A ceiling rail of aluminium, 120 mm wide, hangs from steel feet of 150 x 136 mm, each held by four M8 studs that stand in the rail's top face 60 mm to either side of the foot's middle along the rail, and 28 mm to either side across it. The foot lies 16 mm above the rail, and this part fills that gap at one pair of studs; a foot carries up to 1.3 kN hanging, while a water jet below tries to roll the rail with 90 N·m, in damp air. With two under each foot, 240 are needed a year.

A 16 mm gap is a stock thickness, so the pad is sawn from 50 x 16 mm flat bar and drilled twice. Nothing is milled.

The hanging load itself goes through the studs. The pad has to take their clamping and the roll, so it runs across the rail's full 120 mm. When the rail tries to roll, the foot bears at the pad's end, 60 mm from the middle, and the far studs pull at 28 + 60 = 88 mm. That makes 90 N·m / 0.088 m, about 1 kN shared by two studs. A pad that ended just past the studs would shorten this lever and raise the pull.

The holes are 9 mm, 10 mm off the pad's centre line, which puts its outer edge flush with the foot's end. The pad is of 6061, anodised, so that aluminium lies on the aluminium rail and the steel foot stays off it in the damp.

CAD program (build123d, mm):

```python
"""Hanger pad. The origin is the middle of its underside, 50 mm along the rail (x) from the foot's middle."""

from build123d import *

CLEAR = {3: 3.4, 4: 4.5, 5: 5.5, 6: 6.6, 8: 9, 10: 11}
RAIL_W = 120
BOLT_Y = 28  # every bolt in the rail's head ends in a closed void, out of the wheels' way
HANGER_BOLTS = [(x, y) for x in (-60, 60) for y in (-BOLT_Y, BOLT_Y)]
PAD, PAD_X = (50, RAIL_W, 16), 50  # two under each foot


def face_at(origin, way):
    """A plane whose normal is way: screws' heads and holes' mouths look that way."""
    return Plane(origin, x_dir=(0, 1, 0) if abs(way[0]) > 0.9 else (1, 0, 0) if way[0] == 0 else Vector(way).cross(Vector(0, 1, 0)), z_dir=way)


def holes(points, d, depth, way=(0, 0, 1)):
    """Plain holes from the points, against way."""
    with Locations(*[face_at(p, way) for p in points]):
        Cylinder(d / 2, depth, align=(Align.CENTER, Align.CENTER, Align.MAX), mode=Mode.SUBTRACT)


def on_z(points, z):
    return [(x, y, z) for x, y in points]


def shifted(points, dx, dy=0):
    return [(x + dx, y + dy) for x, y in points]


ON_BASE = (Align.CENTER, Align.CENTER, Align.MIN)
PAD_BOLTS = shifted(HANGER_BOLTS[2:], -PAD_X)

with BuildPart() as pad:
    Box(*PAD, align=ON_BASE)
    holes(on_z(PAD_BOLTS, PAD[2]), CLEAR[8], PAD[2])

result = pad.part
```
